Four spray nozzles behind a robot's brush need a carrier under the brush's beam, a profile 20 mm wide with an M5 nut slot along the middle of its underside. Measure from that slot's centre and the beam's middle. The nozzles screw from below onto G1/8 studs, 8 long, of fittings 14 across, which stand against the beam's front face, 322.5 and 505 to each side.

A 92 mm wide bracket covers the middle of the beam's back face, 10 behind the slot, and reaches below the beam. On the left another bracket's foot starts at 523. The brush begins 39 ahead. Two clips for a lead are screwed on at 300 and 380 to the left, 18 ahead. 200 a year, always wet.

A flat strip screwed under the beam can carry all four nozzles in one line. I laser-cut it from 2.5 mm 5052, thin enough to leave most of each stud for its nozzle, brush its edges and powder coat it.

It is 1,040 long, so it ends 3 mm before the motor-side foot and 15 past the outer nozzles. Four 5.5 mm holes, at 130 and 420 to each side, take M5 screws into the slot.

The nozzle holes are 10 mm, for the 9.7 mm studs, and lie 17.5 ahead of the slot. There a fitting 14 across clears the beam's face by 0.5 mm. The front edge is at 27, 12 short of the brush.

In the middle the rear edge steps in to 9, over 96 mm, to pass the bracket with 2 mm to spare at each end. Two 4.5 mm holes take the clips.

The model, in CadQuery:

```python
"""Rinse rail. A strip under the beam that carries the four rear nozzles."""

import cadquery as cq

CLEAR = {3: 3.4, 4: 4.5, 5: 5.5, 6: 6.6, 8: 9, 12: 12.3, 16: 16.3, 32: 32.3}
PROFILE_W = 20
DEPTH_W = 92
THICK_T = 2.5
RAIL_L, RAIL_TAIL, RAIL_FRONT, RAIL_SCREWS = 1040, 768, 27, (-420, -130, 130, 420)
LEAD_CLIP_X, LEAD_Y = (-300, -380), 8
NOZZLE_PITCH = 215
RINSE_Y = 17.5
NOZZLE_X = [(k - 2.5) * NOZZLE_PITCH for k in range(6)]
RINSE_X = (-505, NOZZLE_X[1], NOZZLE_X[4], 505)
POWER_D = 6.4
LEAD_CLIP = (POWER_D, 1, 10, 10, 4)


def mirrored(half):
    """A line from left to right, from its right half."""
    return [(-a, b) for a, b in half[::-1]] + half


back, notch = -PROFILE_W / 2, DEPTH_W / 2 + 2
rear = mirrored([(notch, back + 1), (notch, back - 3), (RAIL_TAIL / 2, back - 3), (RAIL_TAIL / 2, back), (RAIL_L / 2, back)])
rail = (
    cq.Workplane("XY")
    .polyline(rear + [(RAIL_L / 2, RAIL_FRONT), (-RAIL_L / 2, RAIL_FRONT)])
    .close()
    .extrude(THICK_T)
    .edges("|Z")
    .edges(">Y")
    .fillet(4)
)
rail = (
    rail.faces(">Z")
    .workplane(origin=(0, 0, 0))
    .pushPoints([(x, 0) for x in RAIL_SCREWS])
    .hole(CLEAR[5])
    .pushPoints([(x, RINSE_Y) for x in RINSE_X])
    .hole(10)
    .pushPoints([(x, LEAD_Y + LEAD_CLIP[3]) for x in LEAD_CLIP_X])
    .hole(CLEAR[4])  # clips of the brush's lead
)

result = rail
```
